A landing leg has to be fixed under the left side beam of a drone, near the tail. This piece joins the two.

Take as datum the point where the leg's axis meets the plane of the beam's underside. The beam is 25 wide, and its centreline runs 14.8 outboard of the datum. On that centreline are tapped M6 holes at 27, 52 and 77 toward the nose. The leg is an aluminium tube of 26 outside and 1.5 wall, with no drain lower down. Its end stands 14 below the datum. From square to the underside it leans 6.7 degrees toward the tail and 4.8 outboard.

In a hard landing the foot, 530 lower and 154 nearer the tail, is pushed up with 1 kN. The piece gets mud, fertiliser and a daily wash. We need 30,000 a year.

The leg hangs beside the beam's centreline and not under it, so the piece is a sleeve with an offset foot. I die-cast it in A380, drawn along the sleeve, and then bore and drill it.

The sleeve is bored to 26.2, which leaves 0.1 all round for adhesive over a length of 52. An M5 cross bolt backs up the bond. A 3 mm web at the top of the bore stops the tube's end. More than half of the pocket above the web lies beside the beam, open to the wash, and a hole through the web would drain it into the leg, where the water stays. So the web is closed, and a 4 mm drain goes out through the sleeve's wall, midway between the nose side and the inboard side. That is near the pocket's lowest edge, and the drill passes clear of the foot and its webs. The drain is centred 1.5 above the web and so cuts 0.5 into it, which leaves no lip to hold the water back.

The foot is 111 x 47 and 6 thick. The landing load tips it about its tail end with 130 N m (1 kN x 130 mm). The farthest of three M6 screws then takes about 0.7 kN, which is light. Two webs fall to the far end of the foot, one from the sleeve and one that starts 4 mm outboard of it, and a third ties the outboard one to the sleeve, so that the plate doesn't have to carry the bending alone.

The part in CadQuery (millimetres):

```python
"""Rear left leg socket. The origin is the datum; z runs down the leg, x toward the tail and y outboard."""

from math import cos, radians, tan
import cadquery as cq

X, Y, Z = cq.Vector(1, 0, 0), cq.Vector(0, 1, 0), cq.Vector(0, 0, 1)
CLEAR = {3: 3.4, 4: 4.5, 5: 5.5, 6: 6.6, 8: 8.2}
DRAFT = 1
BEAM_Z, BEAM_SLOPE, BEAM_OUT = 530, 9.5, 190
BEAM_W = 25
BEAM_H = 60
BEAM_Y = BEAM_OUT - BEAM_W / 2
LEG_D = 26
LEG_Y = 209
LEG_LEAN = 5
LEG_CORNERS = [(-408, 13), (-220, 13), (-128, 139), (118, 139), (225, 13), (346, 13), (374, 130)]
LEG_TOP_X = {"front": 310, "rear": -254}
LEG_GAP, LEG_SLEEVE, LEG_BOLT, LEG_SCREWS, LEG_PLATE = 14, 66, 44, (27, 52, 77), 6
LEG_SEAT, LEG_GUSSETS, LEG_GUSSET_H, LEG_TIE = LEG_D + 0.2, (11, -8.5), 30, {"front": 13, "rear": 1}  # the gussets stand inboard and outboard of the screws
HINGE_HAND = {"front": 1, "rear": -1}
BEAM = cq.Location((0, 0, BEAM_Z), (0, 1, 0), BEAM_SLOPE)


def beam_z(x, above=0):
    """Height at x of the plane that lies so far above the side beams' axis."""
    return BEAM_Z - x * tan(radians(BEAM_SLOPE)) + above / cos(radians(BEAM_SLOPE))


def leg_frame(side):
    """The leg is bent, and lies in this frame's xz plane."""
    return cq.Location((0, side * LEG_Y, LEG_D / 2), (1, 0, 0), side * LEG_LEAN) * cq.Location((0, 0, -LEG_D / 2))


def leg_line(end):
    """Where a leg's axis meets the side beam's underside, and its way down, in the leg's own plane."""
    x = LEG_TOP_X[end]
    top = cq.Vector(x, 0, (beam_z(x, -BEAM_H / 2) - LEG_D / 2) / cos(radians(LEG_LEAN)) + LEG_D / 2)
    knee = LEG_CORNERS[0 if end == "rear" else -1]
    return top, (cq.Vector(knee[0], 0, knee[1]) - top).normalized()


def leg_socket_frame(end, side):
    top, down = leg_line(end)
    return leg_frame(side) * cq.Location(cq.Plane(top, Y.cross(down), down))


def panel(w, h, radius):
    return cq.Sketch().rect(w, h).vertices().fillet(radius)


def boss(z_root, z_tip, d, draft=DRAFT):
    """A drafted boss or core pin, d across at its tip."""
    length = z_tip - z_root
    return cq.Workplane(obj=cq.Solid.makeCone(d / 2 + length * tan(radians(draft)), d / 2, length, cq.Vector(0, 0, z_root), Z))


def rib(a, b, z_root, z_tip, t, draft=DRAFT):
    """A drafted wall from a to b in plan, t thick at its tip."""
    a, b = cq.Vector(a.x, a.y, 0), cq.Vector(b.x, b.y, 0)
    length, grow = (b - a).Length, 2 * abs(z_tip - z_root) * tan(radians(draft))
    return (
        cq.Workplane(cq.Plane((a + b) * 0.5 + Z * z_root, b - a, Z))
        .rect(length + grow, t + grow)
        .workplane(offset=z_tip - z_root)
        .rect(length, t)
        .loft(ruled=True)
    )


def drill(body, bores):
    for at, along, d, depth in bores:
        r = d / 2
        shank = cq.Solid.makeCylinder(r, depth, at, along)
        tip = cq.Solid.makeCone(r, 0, 0.6 * r, at + along * depth, along)
        body = body.cut(cq.Workplane(obj=shank).union(cq.Workplane(obj=tip)))
    return body


def leg_screws(end):
    """Along the side beam, toward the drone's middle from where the leg meets it."""
    top = (BEAM.inverse * leg_socket_frame(end, 1)).toTuple()[0][0]
    return [top - HINGE_HAND[end] * d for d in LEG_SCREWS]


def leg_seat(end):
    """The left side beam's underside in the leg socket's frame, with x along the beam."""
    underside = cq.Location(cq.Plane(cq.Vector(0, BEAM_Y, -BEAM_H / 2), X, Z * -1))
    return cq.Plane(leg_socket_frame(end, 1).inverse * BEAM * underside)


LEG_SLEEVE_D = LEG_D + 7
LEG_BOLT_SEAT = LEG_SLEEVE_D / 2 + (LEG_SLEEVE - LEG_BOLT + 5) * tan(radians(DRAFT))


def leg_socket_bores(end):
    """For its screws, the cross bolt, and the drain of the pocket above the web."""
    seat, inward = leg_seat(end), (X + Y).normalized()  # the drain comes in from between the nose side and the inboard side
    screws = [(seat.toWorldCoords((x, 0)), seat.zDir, CLEAR[6], LEG_PLATE + 1) for x in leg_screws(end)]
    drain = (Z * (LEG_GAP - 4.5) - inward * (LEG_SLEEVE_D / 2 + 2), inward, 4, 6)  # it cuts 0.5 into the web
    return [*screws, (cq.Vector(0, LEG_BOLT_SEAT, LEG_BOLT), Y * -1, CLEAR[5], 2 * LEG_BOLT_SEAT), drain]


def leg_gussets(end):
    """Two webs that fall to the end of the foot, one from the sleeve and one beside it, and one across that ties the outboard one to the sleeve."""
    seat, hand, far = leg_seat(end), HINGE_HAND[end], leg_screws(end)[-1]
    leg = far + hand * LEG_SCREWS[-1]
    on_seat = lambda x, y: seat.toWorldCoords((x, y))
    webs = rib(cq.Vector(0, 0, 0), on_seat(leg - hand * LEG_TIE[end], LEG_GUSSETS[1]), -36, LEG_GUSSET_H - 1, 3.4, 0.8)
    for y in LEG_GUSSETS:
        webs = webs.union(rib(on_seat(leg + hand * 2, y), on_seat(far - hand * 3, y), -36, LEG_GUSSET_H, 2.6, 0.8))
    high, low = on_seat(leg - hand * 14, 0) + Z * LEG_GUSSET_H, on_seat(far - hand * 3, 0) + Z * (LEG_PLATE + 3)
    slope = (low - high).cross(seat.yDir)
    above = cq.Workplane(cq.Plane(low, low - high, slope * slope.z)).rect(400, 400).extrude(100)
    return webs.cut(above)


def leg_socket_casting(end):
    seat, far = leg_seat(end), leg_screws(end)[-1]
    length = LEG_SCREWS[-1] + 34
    width = round(BEAM_OUT - leg_socket_frame(end, 1).toTuple()[0][1] + LEG_SLEEVE_D / 2 + 3)
    middle = seat.toWorldCoords((far + HINGE_HAND[end] * (length / 2 - 10), (width - BEAM_W) / 2 + 0.6))
    foot = cq.Plane(middle, seat.xDir, seat.zDir)
    face = foot.toLocalCoords(middle + Z * (LEG_PLATE / seat.zDir.z))
    plate = (
        cq.Workplane(foot)
        .placeSketch(panel(length, width, 6), panel(length - 0.24, width - 0.24, 5.88).moved(cq.Location(face)))
        .loft()
    )
    beam_side = cq.Workplane(foot).rect(400, 400).extrude(-100)
    return (
        boss(-12, LEG_SLEEVE, LEG_SLEEVE_D)
        .union(leg_gussets(end))
        .cut(beam_side)
        .union(plate)
        .cut(boss(-12, LEG_GAP - 3, LEG_D + 1, 3))
    )


end = "rear"

part = leg_socket_casting(end)
part = part.cut(cq.Workplane("XY", origin=(0, 0, LEG_GAP)).circle(LEG_SEAT / 2).extrude(LEG_SLEEVE - LEG_GAP))
result = drill(part, leg_socket_bores(end))
```
